In a two-cell AA holder one contact presses on the minus end of one cell and also joins it to the plus end of its neighbour. Requirements:

- Two eyelets through the same end wall, 14.5 apart, shanks 3 mm. The one at the spring has a flat rim 6 across. The other's domed rim has a notch 2.6 wide and 0.5 high, facing 51 degrees to one side of the first.
- The cell's end comes to 2.5 from the wall with the longest cell, 3.5 with the shortest.
- Push on the cell: about 3 to 4 N, so that contact holds when the car is shaken.
- Cell diameter 14.5; up to 0.6 A.
- 100,000 a year.

One length of wire can be spring, link and both terminals, so nothing has to be soldered. I coil it from 0.5 mm spring steel wire, which fits the notch.

The wire starts with an eye of 3.2 mm inside diameter for the far eyelet, runs straight to the near one, bends round that and winds up into the spring.

The spring must close to 2.5 mm, and a straight coil would stack up. This one is conical: its radius shrinks by 0.25 mm each half turn, which is one wire thickness a turn, so the coils sink into each other. The last half turn is bent to 6.3 mm inside. Pressed to 2.5 mm from the wall, it still lies above the eyelet's rim, which ends at 0.8 mm.

It stands 12.2 mm free, so the longest cell presses it 9.7 mm. With 2.8 working turns of 8.5 mm mean diameter the rate is 79,000 x 0.5⁴ / (8 x 8.5³ x 2.8) = 0.36 N/mm, which gives 3.5 N. The shortest cell still gets about 3.1 N.

The model, in build123d:

```python
"""Link spring, at its free length. z = 0 is the middle of the wire that lies on the end wall, so the wall's face is at z = -0.25."""

import math
from build123d import *

CELL_D = 14.5
WIRE_D, EYE_R, COIL_R, COIL_TAPER, COIL_PITCH, COIL_HALF_TURNS, SPRING_TAIL = 0.5, 1.85, 4.9, 0.25, 4.2, 5, 4.4


def spring_moves(link):
    """The wire's moves from its tail to its tip: a length to feed, or (angle, radius, pitch) to wind."""
    eye, spiral = (135, EYE_R, 0), (EYE_R + COIL_R) / 2
    tail = [(180, EYE_R, 0), (90, EYE_R, 0), CELL_D] if link else [SPRING_TAIL]
    coils = [(180, COIL_R - COIL_TAPER * (k + 0.5), COIL_PITCH) for k in range(COIL_HALF_TURNS)]
    return [*tail, eye, (80, spiral, 0), (100, spiral, COIL_PITCH), *coils, (180, COIL_R - COIL_TAPER * (COIL_HALF_TURNS + 1), 0)]


def spring_start(link):
    """Where the wire begins and its heading; the coil stands on the origin."""
    return (Vector(EYE_R - CELL_D, 0), 90) if link else (Vector(-SPRING_TAIL, -EYE_R), 0)


link = True

start, heading = spring_start(link)
points = [start]  # about a millimetre apart
for move in spring_moves(link):
    at = points[-1]
    if isinstance(move, tuple):
        angle, radius, pitch = move
        centre, steps = at + Vector(0, radius).rotate(Axis.Z, heading), round(math.radians(angle) * radius)
        points += [centre + Vector(0, -radius, pitch * angle / 360 * k / steps).rotate(Axis.Z, heading + angle * k / steps) for k in range(1, steps + 1)]
        heading += angle
    else:
        steps = round(move)
        points += [at + Vector(move * k / steps, 0).rotate(Axis.Z, heading) for k in range(1, steps + 1)]
line = Edge.make_spline(points)
with BuildPart() as spring:
    with BuildSketch(Plane(line @ 0, z_dir=line % 0)):
        Circle(WIRE_D / 2)
    sweep(path=Wire([line.trim(k / 8, (k + 1) / 8) for k in range(8)]))

result = spring.part
```
